A throttle or brake rod in a model car hooks to a single servo lever, by a ball stud in a 2.5 mm hole at 16.8 or 22 mm from the shaft. The shaft ends in a plastic spline with 25 teeth, 5.9 mm across at its foot (5.4 mm at the tooth roots) and 3.7 mm long, narrowing toward its tip by half a degree a side, and turns with up to 0.37 N·m, so the rod pulls with 17 N at the outer hole. A 2.6 x 6 mm screw, its head 4.8 mm across and 1.5 mm high, secures the lever from above. The housing's fixed boss stops 0.6 mm short of the spline's foot. Drivers fit and remove the lever by hand; 300,000 a year go out with the servos.

With one rod there is one arm, so the plate tapers from 10 mm at the shaft to 6.8 mm at the tip and carries material where the bending is. At the hub's edge, 17 N x 17.4 mm on a section about 9 x 3 mm gives some 7 MPa, which is light for nylon.

The hub is 9.2 mm across and 4.4 mm high, and lifts the arm clear of the housing. Its socket is 3.4 mm deep and 0.035 mm smaller than the spline. It pushes on by hand, has no slack, and leaves 0.9 mm to the boss below.

The screw bears on a 0.8 mm floor, at the bottom of a well that sinks its head fully.

A boss round both holes, on the face away from the hub, doubles their depth to 6 mm for the studs. The mould parts at the plate's flat face and needs no slides.

CAD program (FreeCAD, mm):

```python
"""Arm horn, drawn upside down: the hub points up here, and down toward the servo in use.
The origin is on the shaft's axis, in the plate's face away from the hub."""

import math
import FreeCAD as App
import Part
from FreeCAD import Vector

DRAFT = 0.5
LEAD_IN = 0.3
SHAFT_D = 6
SPLINE_TEETH = 25
SPLINE_D = 5.9
SPLINE_ROOT_D = 5.4
SPLINE_GRIP = 0.035
HORN_T, HORN_HOLE_D, HORN_EDGE_R, SOCKET_DEPTH, HORN_FLOOR = 3, 2.5, 0.25, 3.4, 0.8
HORN_SCREW_HOLE_D, HORN_SEAT_D, LINK_BOSS_H = 3, 5.8, 3
ARM_HOLES, ARM_ROOT_D, ARM_TIP_D, ARM_BOSS_W, ARM_DRAFT = (16.8, 22), 10, 6.8, 5.8, 5
ARM_HUB_D, ARM_HUB_H = 9.2, 4.4


def polar(radius, degrees):
    angle = math.radians(degrees)
    return Vector(radius * math.cos(angle), radius * math.sin(angle), 0)


def drafted(outline, start_z, end_z, angle=DRAFT):
    """Prism of an outline that narrows from start_z toward end_z by the draft angle.
    outline(inset, z) gives the wire at height z, moved inward by inset."""
    inset = abs(end_z - start_z) * math.tan(math.radians(angle))
    return Part.makeLoft([outline(0, start_z), outline(inset, end_z)], True, True)


def arm_outline(root_x, root_r, tip_x, tip_r, z):
    """Two arcs about points on the x axis, joined by their tangents."""
    root, tip = Vector(root_x, 0, z), Vector(tip_x, 0, z)
    flank = math.degrees(math.acos((root_r - tip_r) / (tip_x - root_x)))
    root_a, root_b = root + polar(root_r, flank), root + polar(root_r, -flank)
    tip_a, tip_b = tip + polar(tip_r, flank), tip + polar(tip_r, -flank)
    return Part.Wire([
        Part.LineSegment(root_a, tip_a).toShape(),
        Part.Arc(tip_a, tip + Vector(tip_r, 0, 0), tip_b).toShape(),
        Part.LineSegment(tip_b, root_b).toShape(),
        Part.Arc(root_b, root - Vector(root_r, 0, 0), root_a).toShape(),
    ])


def spline_outline(inset, z, grip=0):
    step = 360 / SPLINE_TEETH
    tooth = [(SPLINE_ROOT_D, -0.4), (SPLINE_D, -0.15), (SPLINE_D, 0.15), (SPLINE_ROOT_D, 0.4)]
    corners = [polar((d - grip) / 2, (k + at) * step) for k in range(SPLINE_TEETH) for d, at in tooth]
    points = []
    for i, corner in enumerate(corners):
        before = corner - corners[i - 1]
        after = corners(i) if callable(corners) else corners[(i + 1) % len(corners)] - corner
        n1 = Vector(-before.y, before.x, 0).normalize()
        n2 = Vector(-after.y, after.x, 0).normalize()
        points.append(corner + (n1 + n2) * (inset / (1 + n1.dot(n2))) + Vector(0, 0, z))
    return Part.makePolygon(points + points[:1])


def turned(*points):
    """A solid of revolution about the z axis, from (radius, z) points."""
    corners = [Vector(r, 0, z) for r, z in points]
    section = Part.Face(Part.makePolygon(corners + corners[:1]))
    return section.revolve(Vector(0, 0, 0), Vector(0, 0, 1), 360)


def horn_bore(hub_top):
    """Socket for the Futaba-type 25-tooth spline, screw hole and seat of the screw's head."""
    floor = hub_top - SOCKET_DEPTH
    seat = floor - HORN_FLOOR
    return [
        drafted(lambda inset, z: spline_outline(inset, z, SPLINE_GRIP), hub_top, floor),
        turned((0, hub_top), (SHAFT_D / 2 + 0.1, hub_top), (SPLINE_ROOT_D / 2 - 0.1, hub_top - 0.5), (0, hub_top - 0.5)),
        turned((0, floor), (HORN_SCREW_HOLE_D / 2, floor), (HORN_SCREW_HOLE_D / 2, seat + LEAD_IN), (HORN_SCREW_HOLE_D / 2 + LEAD_IN, seat),
               (HORN_SEAT_D / 2 - 0.1, seat), (HORN_SEAT_D / 2, 0), (0, 0)),
    ]


def make_arm_horn():
    hub_top = HORN_T + ARM_HUB_H
    plate = drafted(lambda inset, z: arm_outline(0, ARM_ROOT_D / 2 - inset, ARM_HOLES[1], ARM_TIP_D / 2 - inset, z),
                    0, HORN_T, ARM_DRAFT)

    hub_top_r = ARM_HUB_D / 2 - ARM_HUB_H * math.tan(math.radians(1))
    hub = Part.makeCone(ARM_HUB_D / 2, hub_top_r, ARM_HUB_H, Vector(0, 0, HORN_T))
    hub = hub.makeFillet(HORN_EDGE_R, [e for e in hub.Edges if abs(e.CenterOfMass.z - hub_top) < 1e-4])

    boss = drafted(lambda inset, z: arm_outline(ARM_HOLES[0], ARM_BOSS_W / 2 - inset, ARM_HOLES[1], ARM_BOSS_W / 2 - inset, z),
                   0, -LINK_BOSS_H, 1)
    horn = plate.fuse(hub).fuse(boss).removeSplitter()

    # the boss's edges at the plate and at its free end
    for level in (0, -LINK_BOSS_H):
        edges = [e for e in horn.Edges
                 if abs(e.CenterOfMass.z - level) < 1e-4
                 and all(abs(v.Y) < ARM_BOSS_W / 2 + 0.01 for v in e.Vertexes)]
        horn = horn.makeFillet(HORN_EDGE_R, edges)

    for tool in horn_bore(hub_top):
        horn = horn.cut(tool)
    for r in ARM_HOLES:
        horn = horn.cut(Part.makeCylinder(HORN_HOLE_D / 2, HORN_T + LINK_BOSS_H + 2, Vector(r, 0, -LINK_BOSS_H - 1)))
    return horn.removeSplitter()


result = make_arm_horn()
Part.show(result)
```
